A toy car's two axles and its two top panels need a common upright on each side of the deck. One design should serve left and right: 40,000 a year.

Measure from the deck's top face, over the rear axle, x forward.
- The deck is 2.5 mm thick, with openings of 12.15 × 2.65 mm at x 0 and 72.5, and 2.2 mm holes at x 9.5 and 63 for screws from below.
- Axles of 2 mm wire turn 6 mm below the datum at x 0 and 72.5, at up to 2,600 rpm.
- The rear panel rests at x −18.5, height 41, nose down 3°. The front panel rests at x 50.5, height 27, nose down 14°. Both are 2.5 mm thick with openings of 10.15 × 2.65 mm.
- All screws are 2 × 7 mm tapping screws with 5.6 mm washer heads.

A child leaning right over one upright puts 80 N on one axle position. Use is indoors and dry.

I cut the upright from 2.5 mm plywood by laser, since it is flat and fills the openings with 0.15 mm of play. Being symmetrical through its thickness, it serves both sides.

Two lugs, 12 mm wide, pass through the deck and carry the axles directly in 2.2 mm holes. Both axle positions therefore come from one cut. Under 80 N the wire presses on the wood with 80 / (2 × 2.5) = 16 MPa, and 4.9 mm of wood surrounds the hole. Crushing there should be tested.

Each sloping seat is 15 mm long with a 10 mm tenon. The tenon stands 2.1 mm high, below the panel's 2.5 mm, so the screw head clamps the panel. Screws cut their thread in slits 1.3 mm wide and 5 mm deep from the shoulder. There 4.5 mm of screw enters, and at the seats 2.1 mm more bites in the tenon. The same slits in the foot pull the frame down on the deck. Three windows take out wood between the seats and the foot, and the nose corner is rounded to 15 mm.

The part in OpenSCAD (millimetres):

```openscad
// Side frame.

$fn = 96;

PLY = 2.5;
WHEELBASE = 72.5;
AXLES_X = [0, WHEELBASE];
WHEEL_D = 37;
AXLE_Z = WHEEL_D / 2;
DECK_Z = 24.5;  // top of the chassis
TENON_W = 10;
TENON_H = 2.1;  // short of the ply, so that the screw's head clamps the panel
SLIT_W = 1.3;
SLIT_DEPTH = 5;  // from the shoulder
FOOT_SCREW_INSET = 9.5;
FOOT_SCREWS_X = [FOOT_SCREW_INSET, WHEELBASE - FOOT_SCREW_INSET];
WING_SEAT = [-18.5, 41];
WING_SLOPE = 3;
CANOPY_SEAT = [50.5, 27];
CANOPY_SLOPE = 14;
SEAT_L = 15;
FRAME_NOSE = [[90.5, 0], [90.5, 1.5], [73.5, 18]];
FRAME_WAIST = [[30, 30], [-8, 37.5]];
FRAME_TAIL = [[-38, 22.5], [-37, 17.5], [-25.5, 10], [-27.5, 0]];
FRAME_NOSE_R = 15;
FRONT_WINDOW = [[30, 9.5], [60, 9.5], [34, 20]];
MOTOR_WINDOW = [[-15.5, 9], [0, 9], [8, 23.5], [-2.5, 29.5]];
TAIL_WINDOW = [[-19, 14], [-13.5, 23], [-32, 21.5]];
LUG_W = 12;
BEARING_D = 2.2;  // the axle runs in the wood

function polar(radius, degrees) = radius * [cos(degrees), sin(degrees)];

function seat_ends(seat, slope) = [for (way = [1, -1]) seat + polar(way * SEAT_L / 2, -slope)];

function heading(from, to) = atan2(to.y - from.y, to.x - from.x);

// Arc that rounds an outer corner of a counterclockwise outline.
function rounded(before, corner, after, radius, steps = 12) =
    let (
        start = heading(before, corner) - 90,
        end = heading(corner, after) - 90,
        centre = corner - polar(radius / cos((end - start) / 2), (start + end) / 2)
    )
    [for (i = [0:steps]) centre + polar(radius, start + (end - start) * i / steps)];

seats = [[CANOPY_SEAT, CANOPY_SLOPE], [WING_SEAT, WING_SLOPE]];
canopy_seat = seat_ends(CANOPY_SEAT, CANOPY_SLOPE);
wing_seat = seat_ends(WING_SEAT, WING_SLOPE);
drop = DECK_Z - AXLE_Z;

module outline() {
    polygon(concat(
        [FRAME_NOSE[0], FRAME_NOSE[1]],
        rounded(FRAME_NOSE[1], FRAME_NOSE[2], canopy_seat[0], FRAME_NOSE_R),
        canopy_seat,
        FRAME_WAIST,
        wing_seat,
        FRAME_TAIL
    ));
}

module at_seats() {
    for (s = seats)
        translate(s[0]) rotate(-s[1]) children();
}

module slit() {
    square([SLIT_W, 2 * SLIT_DEPTH], center = true);
}

module profile() {
    difference() {
        union() {
            outline();
            at_seats() square([TENON_W, 2 * TENON_H], center = true);
            // lugs pass through the deck and carry the axles
            for (x = AXLES_X)
                translate([x, -drop]) {
                    translate([-LUG_W / 2, 0]) square([LUG_W, drop]);
                    circle(d = LUG_W);
                }
        }
        for (window = [FRONT_WINDOW, MOTOR_WINDOW, TAIL_WINDOW])
            polygon(window);
        at_seats() slit();
        for (x = AXLES_X)
            translate([x, -drop]) circle(d = BEARING_D);
        for (x = FOOT_SCREWS_X)
            translate([x, 0]) slit();
    }
}

linear_extrude(height = PLY) profile();
```
